Wanted: the pivot pin of a heavily loaded swinging joint, 720 a year.

- It passes through a fork with two cheeks, 45 mm over their outsides and 24.8 mm apart, bored 15 H7 with a 0.5 mm chamfer at each outer mouth.
- Between them, centred, swings a 24 mm wide eye, with a 1.5 mm thrust washer sunk 1.3 mm into each face and a 20 mm wide drawn cup needle bearing for a 15 mm shaft. The bearing has no inner ring.
- The joint swings up to about 40° either way under 4.07 kN, square to the pin.
- The pin goes in from one side by hand and must neither turn nor creep out. An M4 set screw with a 2.5 mm dog point enters the far cheek, 17.45 mm from the fork's middle. Its tip stops 5.5 mm from the pin's axis.
- Nothing may stand out of the far cheek; on the near side there is 5 mm of room.
- Indoors, greased for life.

With no inner ring in the bearing, the needles run on the pin itself. That calls for 100Cr6, turned with grinding stock, induction-hardened to about 60 HRC and ground to 15 h6, which also slips into the 15 H7 cheeks.

Taking support at the cheeks' middles, 34.9 mm apart, the bending moment is 2,035 × (17.45 − 5) = 25.3 N m. On a 15 mm shank that is 76 MPa, so the size is comfortable.

A 22 × 3 mm head stops the pin against the near cheek. The shank is 43.5 mm long and ends 1.5 mm inside the far one. A groove 2.65 mm wide and 11 mm in diameter takes the dog point 2 mm deep. It goes all round, so the pin needs no lining up, and it lies in the far cheek, clear of the needles. Only friction keeps the pin from turning, so the screw is tightened onto the groove's floor: pressing with 1 kN, at a friction of 0.1, it holds 0.1 × 1,000 × (5.5 + 7.5) = 1.3 N m, and the needles drag with about 0.1 N m. A 0.4 mm radius eases the corner under the head and lies inside the 0.5 mm chamfer at the bore's mouth, so the head seats on the cheek. A 0.6 mm radius is too large: in the tightest fit it holds the head 0.1 mm off, and the groove leaves the dog point only 0.075 mm a side.

The model, in CadQuery:

```python
"""Joint pin. The needles run on its shank; the set screw's dog point stands 2 deep in the groove.
z runs along the pin from under its head, at the near cheek's outer face; the fork's middle lies at z = 22.5."""

import cadquery as cq

EYE_W = 24
PIN_D = 15
PIN_BAND = 0.01  # the pin is the needles' raceway, ground to 15 h6 and drawn at its smallest
WASHER_T = 1.5
WASHER_SINK = 1.3
EYE_PLAY = 0.4  # room for the scatter of washers, eye and cheeks; it lies along the pin, square to the load
CHEEKS_W = 45
CHEEK_GAP = EYE_W + 2 * (WASHER_T - WASHER_SINK) + EYE_PLAY
PIN_L, PIN_HEAD_D, PIN_HEAD_T = 43.5, 22, 3
PIN_GROOVE_W = 2.65
PIN_GROOVE_D = 11
PIN_LOCK = (CHEEKS_W + CHEEK_GAP) / 4  # the set screw stands in the middle of the far cheek, square to the load
LEAD_IN = 0.5

PIN_SHANK, PIN_ROOT_R = PIN_D - PIN_BAND, 0.4  # the radius lies inside the 0.5 chamfer at the bore's mouth, so that the head seats
PIN_GROOVE = CHEEKS_W / 2 + PIN_LOCK - PIN_GROOVE_W / 2
PIN = [(0, -PIN_HEAD_T), (PIN_HEAD_D, -PIN_HEAD_T), (PIN_HEAD_D, 0), (PIN_SHANK, 0), (PIN_SHANK, PIN_GROOVE), (PIN_GROOVE_D, PIN_GROOVE),
       (PIN_GROOVE_D, PIN_GROOVE + PIN_GROOVE_W), (PIN_SHANK, PIN_GROOVE + PIN_GROOVE_W), (PIN_SHANK, PIN_L), (0, PIN_L)]

pin = (
    cq.Workplane("XZ")
    .polyline([(d / 2, z) for d, z in PIN])
    .close()
    .revolve(360, (0, 0, 0), (0, 1, 0))
    .faces("<Z").edges().chamfer(0.8)
    .faces(">Z").edges().chamfer(LEAD_IN)
)
pin = (
    pin.edges("%CIRCLE")
    .filter(lambda e: abs(e.Center().z) < 1e-4 and e.radius() < PIN_D / 2)
    .fillet(PIN_ROOT_R)
)

result = pin
```
